We need the cover of a cable plug for a valve coil. It seals the contacts to IP65, anchors the cable and lets a lamp inside show.

Datum: screw axis on the sealing plane, Z up, X towards the cable.

- Gasket below Z 0: 28 mm square, squeezed 0.3 mm; its openings reach 10.5 mm from the axis in X and Y.
- M3 x 30 screw, head 5.6 x 2.4 mm, on a 7 x 0.5 mm seal. Its insert starts at Z -1.7; engage 4 mm.
- Contact carrier: 23.8 mm square, walls to Z 17, central tower to Z 22.2. Two opposite catches, 5 mm wide, reach 12.25 mm from the axis at Z 2.2. It must fit in any quarter turn.
- Lamp top: Z 24.1.
- Cable axis: Z 16. Grommet 14.3 x 6.5 mm, washer 14 x 0.8 mm, M16 x 1.5 gland nut with 10 mm of thread.

Room: 40 mm high, 50 mm wide. Air reaches 40 °C; the circuit board inside an estimated 110 °C. 40,000 a year.

The lamp has to show, so I use clear polycarbonate. It softens near 145 °C, above the board's estimated 110 °C.

It is injection moulded, with the parting level with the neck's axis and a slide coring the neck. The slide pulls straight out, so the M16 thread is cut on a lathe afterwards.

The box's walls are about 1.5 to 1.7 mm thick. Their rim meets the gasket outside its openings. The screw's well has its floor at Z 23.8, which leaves 30 - 0.5 - 23.8 - 1.7 = 4.0 mm of thread engaged. That floor rests on the carrier's tower, so the carrier takes part of the clamping force and the roof bends less.

A groove in each of the four walls takes the catches in any quarter turn. At 0.29 mm deep, the grooves can be stripped off the core. Three ribs end 0.3 mm above the carrier's walls and limit its tilt.

The grommet sits on a shoulder in the neck. The thread starts only about 1.6 mm beyond it, which leaves little plain wall, so IP65 must be tested.

The model, in build123d:

```python
"""Plug housing."""

from math import radians, sqrt, tan
from build123d import *

DRAFT = 0.5
SLOPE = tan(radians(DRAFT))
M3_CLEAR = 3.4
PLUG_W, PLUG_H, PLUG_R, PLUG_ROOM, PLUG_ROOM_R, PLUG_WALL = 27.2, 27, 2.2, 24, 1.2, 1.6
NECK_D, NECK_Z, NECK_X = 21, 16, 29.5
NECK_THREAD = 13.5
THREAD_TIP = 0.25
THREAD_DEPTH = 1
NECK_ROOT_D = 16.2
WELL_D, WELL_DEPTH, RIB_T, RIB_W, RIB_PLAY, ROOF_RIB_H = 7.6, 3.2, 1.2, 2.3, 0.3, 0.8
GLAND_PITCH = 1.5
GLAND_L = 10
GLAND_GAP = 1.5
CABLE_HOLE = 9
THRUST_T = 0.8
GROMMET_D = 14.3
GROMMET_L = 6.5
GLAND_X = NECK_X + GLAND_GAP - GLAND_L
GROMMET_X = GLAND_X - THRUST_T - GROMMET_L
CARRIER_H = 17
NUB_W, NUB_Z, NUB_TIP, NUB_PLAY = 5, 2.2, 12.25, 0.02  # two nubs snap into a groove in any of the housing's four walls
NUB_LEAD, NUB_HOLD = 15, 30  # angles of their flanks
UP = (Align.CENTER, Align.CENTER, Align.MIN)
CUT = Mode.SUBTRACT


def rod(d, z0, z1, mode=Mode.ADD):
    """A round step about z, at the current locations."""
    with Locations((0, 0, z0)):
        Cylinder(d / 2, z1 - z0, align=UP, mode=mode)


ALONG_X = Rot(0, 90, 0)


def housing_outside():
    """The plug's box and neck; the mould parts level with the neck's axis."""
    with BuildPart() as shell:
        with BuildSketch(Plane.XY.offset(NECK_Z)) as waist:
            RectangleRounded(PLUG_W, PLUG_W, PLUG_R)
        extrude(amount=PLUG_H - NECK_Z, taper=DRAFT)
        extrude(waist.sketch, amount=-NECK_Z, taper=DRAFT)
        fillet(shell.edges().group_by(Axis.Z)[-1], 0.4)
        with Locations(Plane.YZ), Locations((0, NECK_Z)):
            rod(NECK_D, 0, NECK_X)
        with BuildSketch(Plane.XY.offset(PLUG_H)):
            Circle(WELL_D / 2)
        extrude(amount=-WELL_DEPTH, taper=2 * DRAFT, mode=CUT)
    return shell.part


def nub(tip, width):
    """A catch on the y side, with a flat lead-in above and a steeper flank below."""
    root = tip - 0.5
    with BuildPart() as catch:
        with BuildSketch(Plane.YZ):
            Polygon((root, NUB_Z - 0.5 / tan(radians(NUB_HOLD))), (tip, NUB_Z), (root, NUB_Z + 0.5 / tan(radians(NUB_LEAD))), align=None)
        extrude(amount=width / 2, both=True)
    return catch.part


def housing_room():
    """The plug's inside: round the screw's boss, the roof ribs, the ribs that stop the carrier, and four grooves for its nubs."""
    roof = PLUG_H - PLUG_WALL
    with BuildPart() as room:
        with BuildSketch():
            RectangleRounded(PLUG_ROOM, PLUG_ROOM, PLUG_ROOM_R)
        extrude(amount=roof, taper=DRAFT)
        with BuildSketch(Plane.XY.offset(roof)):
            Circle(WELL_D / 2 + PLUG_WALL)
        extrude(amount=-WELL_DEPTH, taper=2 * DRAFT, mode=CUT)
        fillet(room.edges().group_by(Axis.Z)[-1], PLUG_WALL / 2)
        with BuildSketch(Plane.XY.offset(roof)):
            with PolarLocations(0, 2, 45, 180):
                Rectangle(PLUG_ROOM * sqrt(2), RIB_T)
        extrude(amount=-ROOF_RIB_H, mode=CUT)
        with BuildSketch(Plane.XY.offset(roof)):
            with PolarLocations(PLUG_ROOM / 2, 3, 90, 270):
                Rectangle(2 * RIB_W, RIB_T)
        extrude(amount=CARRIER_H + RIB_PLAY - roof, taper=DRAFT, mode=CUT)
        rod(M3_CLEAR, 0, PLUG_H - WELL_DEPTH)
        with PolarLocations(0, 4):
            add(nub(NUB_TIP + NUB_PLAY, NUB_W + 1))
    return room.part


def neck_room():
    """The core of the gland's thread, the grommet's seat and the cable's way in."""
    with BuildPart() as room:
        with Locations(Plane.YZ), Locations((0, NECK_Z)):
            with Locations((0, 0, GROMMET_X)):
                Cone(GROMMET_D / 2, GROMMET_D / 2 + (NECK_X - GROMMET_X) * SLOPE, NECK_X - GROMMET_X, align=UP)
            rod(CABLE_HOLE, PLUG_ROOM / 2 - 0.3, GROMMET_X)
    return room.part


def thread_groove(root_d, way, start, end):
    """The turns of a 60 degree groove about z; it opens outward from its root if way is 1, inward if -1."""
    root, tip = root_d / 2, THREAD_TIP / 2
    mouth, half = root + way * THREAD_DEPTH, tip + THREAD_DEPTH * tan(radians(30))
    with BuildPart() as turn:
        with BuildLine() as path:
            Helix(GLAND_PITCH, GLAND_PITCH, root)
        with BuildSketch(Plane.XZ):
            Polygon(*[(root, -tip), (mouth, -half), (mouth, half), (root, tip)][::way], align=None)
        sweep(path=path.wire(), is_frenet=True)
    return [Pos(0, 0, start + n * GLAND_PITCH) * turn.part for n in range(int((end - start) / GLAND_PITCH))]


with BuildPart() as housing:
    add(housing_outside())
    add(housing_room(), mode=CUT)
    add(neck_room(), mode=CUT)
    for turn in thread_groove(NECK_ROOT_D, -1, NECK_X - NECK_THREAD, NECK_X + GLAND_PITCH):
        add(Pos(0, 0, NECK_Z) * ALONG_X * turn, mode=CUT)

result = housing.part
```
